- Houses a three-pole thermal overload relay, 400 V, 25 A.
- Datum: middle pole, lid joint, underside. Front is -y, z up.
- Heating elements: x = 0 and ±14, inserted from behind. Each has an 11.5 mm wide output terminal at z = 63.5, an M3 screw from the front at z = 54 and an M2.5 screw from behind at z = 44.
- Lid: M3 screws at (x, z) = (-5.7, 15) and (46, 42).
- Mounting: M4 screw from the front at (22, 18.5).
- Trip slide: 1.2 mm thick, at z = 4.9, moving 5.5 mm along x. Its adjusting key enters from +x at y = -7.5, z = 5.1.
- Plunger, 4 mm wide, and reset button: moving along z at x = 40.5; push up to 15 N.
- Dial: 4 mm shaft at x = 30, y = -7.5, turning ±75°.
- Setting lever: turns on a 2 mm pin along y at (x, z) = (29.5, 10.5) and carries the latch.
- Springs, 4 mm across, that bear on the case: the latch's along x at y = -7.5, z = 46; the plunger's upward from z = 9.5 at x = 40.5, y = -9; the button's upward from z = 47 at x = 44.6, y = -15.6.
- Control terminals: 8 mm wide, on the front at (26.5, 46.5) and (33, 23.5).
- Heaters may reach an estimated 340 °C on a stalled motor.
- 50,000 a year.

Hot ribbons and three phases share this box, so it is phenolic, a thermoset that doesn't melt. It is compression moulded round five brass inserts, for the screws that enter from behind.

The back is open: elements, slide and plunger all go in that way, and the main mould half forms their chambers. One slide in the mould shapes what opens upward, which includes the terminal bays and the dial's bearing. A side pin leaves the 3 mm hole for the adjusting key.

The front wall is 2.5 mm thick. The bays are 12 mm wide at 14 mm pitch, which leaves 2 mm partitions between phases; ribs on the front continue them between the screws. Flanges wedge each terminal's leg without play, because a loose strip would shift the trip point.

The trip slide runs in slots 1.8 mm high at the back and 1.5 mm at the front, so it stays free. A channel, 4.3 mm wide at the front, guides the plunger, and a shelf under it takes the reset push. Ledges under the control terminals bear the screwdriver's push.

CAD program (CadQuery, mm):

```python
"""Relay case."""

from math import cos, radians, sin, tan
import cadquery as cq

DRAFT = 1
SIDES = (-1, 1)
INSERT_D, INSERT_L = {2.5: 3.8, 3: 4.6, 4: 6}, 7.5  # DIN 16903, closed
PLATE_W = 8
PLATE_T = 1.5
CASE_X, CASE_H, FRONT, WALL, ROOF = (-22, 50), 70.5, -20.5, 2.5, 67.5
INNER = FRONT + WALL
RELAY_PITCH, BAY_W, BAY_Z = 14, 12, 63.5  # on 6 mm2 a clamp stays 1.4 under the partitions
RELAY_POLES = (-RELAY_PITCH, 0, RELAY_PITCH)
STRIP_SCREW = (-2, 54)
NECK_X = (-4.2, 1.4)
CONTROL = [(26.5, 46.5), (33, 23.5)]  # terminals 95 and 96: x, underside
CONTROL_Y = -25.3
CONTROL_SCREW_UP = 11.5
RELAY_SCREW, FIN_Y = (22, 18.5), -29.5
LID_SCREWS = [(-5.7, 15), (46, 42)]
EJECTOR_PADS = [(-15.5, 6), (23, 4.5), (45.5, 4.5)]
DIAL_X = 30
DIAL_Y = -7.5
DIAL_TURN = 75
SCALE_Z = 70
SCALE = [(21.5, -0.2), (40.5, -0.2), (40.5, -13), (35, -13), (35, -17.5), (21.5, -17.5)]
BUTTON_X = 40.5
WELL_X = 35
WELL_Y = -13.5
WELL_Z = 64
LINK_W = 6
LINK_Y = -4.2
LINK_SCREW = (-3.3, 44)
STRIP_X = 2.6
STRIP_T = 1
LEG_X, LEG_Z, LEG_R, WEDGE = -5.35, (50.5, 61), 1.2, 0.03
SLIDE_Z = 4.9
SLIDE_T = 1.2
TRIM_Z = 5.1
BLADE_X = 35.1
BLADE_W = 7
SETTING_PIVOT = (29.5, 10.5)
LATCH_SPRING_Z = 46
PIVOT_D = 2
SHELF_Z = 9.5
BUTTON_SPRING = (44.6, -15.6, 47)
CAM_Y = -13
TRIP_ROOM_X = 22
SPRING_SINK = 0.5


def pm(half, middle=0):
    return middle - half, middle + half


def lean(height):
    return height * tan(radians(DRAFT))


def drafted(outline, span, axis="z", draft=DRAFT):
    """Extrudes an outline along an axis from span[0] to span[1], narrowing by the draft."""
    plane, way = {"x": ("YZ", 1), "y": ("XZ", -1), "z": ("XY", 1)}[axis]
    start, end = (way * s for s in span)
    solid = outline.extrude(abs(end - start), taper=draft)
    if end < start:
        solid = solid.mirror("XY")
    place = cq.Location(cq.Workplane(plane).workplane(offset=start).plane)
    return cq.Workplane(obj=solid.val().moved(place))


def block(x, y, z, axis="z", draft=DRAFT):
    """A drafted block between limits; it is widest at the first limit on its axis."""
    span, u, v = {"x": (x, y, z), "y": (y, x, z), "z": (z, x, y)}[axis]
    return prism([(u[0], v[0]), (u[1], v[0]), (u[1], v[1]), (u[0], v[1])], span, axis, draft)


def box(x, y, z):
    return block(x, y, z, draft=0)


def prism(points, span, axis="z", draft=DRAFT):
    anticlockwise = sum(a[0] * b[1] - a[1] * b[0] for a, b in zip(points, points[1:] + points[:1])) > 0
    outline = cq.Workplane("XY").polyline(points if anticlockwise else points[::-1]).close()
    return drafted(outline, span, axis, draft)


def boss(at, d, span, axis="z", draft=DRAFT):
    return drafted(cq.Workplane("XY").moveTo(*at).circle(d / 2), span, axis, draft)


def bore(at, d, span, axis="z"):
    return boss(at, d, span, axis, draft=0)


def top_openings(case):
    """What opens to the top of the relay case: terminal bays, the scale's seat and the dial's bearing."""
    for x in RELAY_POLES:
        case = case.cut(block(pm(BAY_W / 2, x), (FRONT - 4, -WALL), (CASE_H, BAY_Z + PLATE_T)))
        case = case.cut(block(pm(BAY_W / 2, x), (INNER - 0.15, -WALL), (CASE_H, BAY_Z)))
    case = case.cut(prism(SCALE, (CASE_H, SCALE_Z), draft=0))
    case = case.cut(bore((DIAL_X, DIAL_Y), 4.2, (SCALE_Z, ROOF - 1)))
    # the sweep of the lug: its ends stop the dial
    centre = (DIAL_X, DIAL_Y, SCALE_Z)
    corners = [(6 * sin(radians(a)), -6 * cos(radians(a))) for a in (-DIAL_TURN, 0, DIAL_TURN)]
    sweep_of_lug = cq.Workplane("XY", origin=centre).polyline([(0, 0), *corners]).close().extrude(-1.2)
    for a in (-DIAL_TURN, DIAL_TURN):
        along = cq.Plane(origin=centre, xDir=(sin(radians(a)), -cos(radians(a)), 0), normal=(0, 0, 1))
        sweep_of_lug = sweep_of_lug.union(cq.Workplane(along).center(3, 0).rect(6, 1.6).extrude(-1.2))
    sweep_of_lug = sweep_of_lug.intersect(cq.Workplane("XY", origin=centre).circle(3.8).extrude(-1.2))
    return case.cut(sweep_of_lug)


def pole_chamber(case, pole_x):
    """Takes a welded element from behind: its pad slides onto two ledges, and its leg wedges between two flanks without play."""
    at = (pole_x, 0, 0)
    case = case.cut(block(pm(BAY_W / 2), (0, INNER), (WALL, BAY_Z - 1.7), "y").translate(at))
    left, right = LEG_X + WEDGE, STRIP_X + STRIP_T / 2 - LEG_R + (LEG_R + PLATE_T) * tan(radians(22.5)) - WEDGE
    for flank in (
        [(left, INNER), (left - 0.7, INNER + 1.4), (left - 0.7, INNER)],
        [(right, INNER), (right + 3, INNER + 3), (right + 3, INNER)],
    ):
        case = case.union(prism(flank, (LEG_Z[0], BAY_Z - 1), draft=0).translate(at))
    case = case.cut(block((NECK_X[0] - 0.4, LINK_W / 2 + 0.3), (0, INNER), (LEG_Z[1], BAY_Z + 1), "y", draft=0.5).translate(at))
    case = case.cut(box(pm(BAY_W / 2 - 0.1), (0, -WALL - 0.2), (BAY_Z, BAY_Z + PLATE_T + 0.3)).translate(at))
    x, z = LINK_SCREW
    case = case.union(boss(LINK_SCREW, 6.5, (INNER, LINK_Y), "y", draft=0.5).translate(at))  # post of the link and its web
    return case.union(block((-BAY_W / 2 - 0.5, x), (INNER, LINK_Y), pm(2.8, z), "y", draft=0.5).translate(at))


def trim_hole():  # passes the calibrating key
    return boss((DIAL_Y, TRIM_Z), 3, (CASE_X[1] + 1, CASE_X[1] - WALL - 0.5), "x")


def insert_room(d, x, y, z):
    """Room of a moulded-in insert that opens to the back, at y."""
    radius = INSERT_D[d] / 2
    ring = cq.Workplane("XZ", origin=(x, y - 3, z)).circle(radius).circle(radius - 0.3).extrude(1.5)
    return cq.Workplane("XZ", origin=(x, y, z)).circle(radius).extrude(INSERT_L).cut(ring)


left, right = CASE_X
case = block(CASE_X, (0, FRONT), (0, CASE_H + 1), "y")
case = case.cut(box((left - 1, right + 1), (1, FRONT - 1), (CASE_H, CASE_H + 2)))

# ribs, fins and pads of the front
for x in (left + lean(-FRONT) + 0.9, -RELAY_PITCH / 2, RELAY_PITCH / 2):
    case = case.union(box(pm(0.9, x), (FRONT, FRONT - 2.5), (44, CASE_H)))
edge = right - lean(-FRONT)
case = case.union(prism([(32.5, 51), (35, 51), (35, 55), (edge - 2.5, 55), (edge - 2.5, 30), (edge, 30), (edge, CASE_H), (35, CASE_H), (35, 67), (32.5, 67)], (FRONT, FRONT - 1.5), "y", draft=0))
case = case.union(block((BUTTON_X + 2.2, BUTTON_X + 5.5), (WELL_Y + 0.3, -0.2), (CASE_H, CASE_H + 1.2)))
case = case.union(block((19.8, 22), (FRONT, FIN_Y), (24, 63), "y"))
case = case.union(prism([(27, 16.7), (edge, 16.7), (edge, 32.5), (edge - 2, 32.5), (edge - 2, 18.7), (40, 18.7), (40, 52), (38, 52), (38, 18.7), (27, 18.7)], (FRONT, FIN_Y), "y"))
case = case.cut(prism([(FRONT - 1, 63), (FIN_Y, 53.5), (FIN_Y, 63)], (19, 23), "x", draft=0))
case = case.cut(prism([(FIN_Y + 3, 52), (FIN_Y, 50), (FIN_Y, 52)], (37, 41), "x", draft=0))
case = case.union(boss(SETTING_PIVOT, 6, (FRONT, FRONT - 2), "y"))
for (x, z), s in zip(CONTROL, SIDES):  # a ledge on the fin and a corbel bear the screwdriver's push
    case = case.union(block((x + s * 3, x + s * 5.5), (FRONT, CONTROL_Y - 3), (z - 5, z), "y", draft=0.5))
    case = case.union(block((x - s * 3, x - s * 4.6), (FRONT, CONTROL_Y + 2.5), (z - 5, z), "y", draft=0.5))
for at in EJECTOR_PADS:
    case = case.cut(bore(at, 6, (FRONT, FRONT + 0.2), "y"))

# chambers
for x in RELAY_POLES:
    case = pole_chamber(case, x)
case = case.cut(prism([(TRIP_ROOM_X, WALL), (right - WALL, WALL), (right - WALL, WELL_Z - 2), (35.5, WELL_Z - 2), (35.5, ROOF), (TRIP_ROOM_X, ROOF)], (0, INNER), "y"))
case = case.cut(block((TRIP_ROOM_X - SPRING_SINK, TRIP_ROOM_X + 1), (0, DIAL_Y - 2.2), pm(2.3, LATCH_SPRING_Z), "y"))  # seats the latch's spring
case = case.cut(trim_hole())
case = case.union(boss(LID_SCREWS[0], 7.4, (INNER, 0), "y", draft=0.5))
case = case.union(block((BUTTON_X + 1.7, right - 1), (INNER, 0), (LID_SCREWS[1][1] - 4, BUTTON_SPRING[2]), "y", draft=0.5))  # seats the button's spring
case = case.union(boss(RELAY_SCREW, 7.7, (INNER, 0), "y", draft=0.5))
case = case.union(boss(SETTING_PIVOT, 6, (INNER, -8.3), "y"))
case = case.cut(box((SETTING_PIVOT[0], BLADE_X), pm(BLADE_W / 2 + 0.5, DIAL_Y), pm(3, SETTING_PIVOT[1])))  # the compensator swings here
case = case.union(block((34.5, 37.5), (INNER, DIAL_Y - 3.8), (44, 48), "y"))  # keeps the latch on its stub
case = case.union(block((36.8, BUTTON_X - 1.7), (INNER, CAM_Y), (39.5, 48), "y"))  # guides the button
near, far = pm(2.15, BUTTON_X)  # the plunger's guide and shelf
case = case.union(prism([(36.6, SHELF_Z - 2), (right - 1, SHELF_Z - 2), (right - 1, 24), (far, 24), (far, SHELF_Z), (near, SHELF_Z), (near, 22), (36.6, 22)], (INNER, 0), "y", draft=0.5))
case = case.union(block((33.3, 37), (INNER, -12), (WELL_Z - 2, ROOF + 1), "y"))
case = case.cut(block((left + 3, 23), (0, INNER), (SLIDE_Z - 0.3, SLIDE_Z + SLIDE_T + 0.3), "y", draft=0.5))

# the button's well and the slot by which its stem goes in
case = case.cut(block((WELL_X, edge - 2), (FRONT - 2, WELL_Y), (WELL_Z, CASE_H + 2), "y"))
case = case.cut(block(pm(1.85, BUTTON_X), (0, INNER), (WELL_Z - 3, CASE_H + 2), "y", draft=0.5))
case = case.edges(cq.selectors.NearestToPointSelector((edge - 1, FRONT - 1.5, CASE_H))).fillet(1.4)
case = top_openings(case)
for x in RELAY_POLES:
    case = case.cut(bore((x + STRIP_SCREW[0], STRIP_SCREW[1]), 3.2, (FRONT, INNER), "y"))
for x, z in CONTROL:
    case = case.cut(box(pm(PLATE_W / 2 + 0.15, x), (FRONT, INNER), (z, z + PLATE_T + 1.3)))
    case = case.cut(box(pm(2.9, x), (FRONT, INNER), (z - PLATE_T - 0.2, z)))  # passes the collar
    case = case.cut(bore((x, z + CONTROL_SCREW_UP), 3.2, (FRONT, INNER), "y"))
case = case.cut(boss(RELAY_SCREW, 4.7, (0, FRONT), "y", draft=0.5))
case = case.cut(bore(SETTING_PIVOT, PIVOT_D + 0.2, (FRONT - 2, 0), "y"))
for x, z in LID_SCREWS:
    case = case.cut(insert_room(3, x, 0, z))
for x in RELAY_POLES:
    case = case.cut(insert_room(2.5, x + LINK_SCREW[0], LINK_Y, LINK_SCREW[1]))

result = case
```
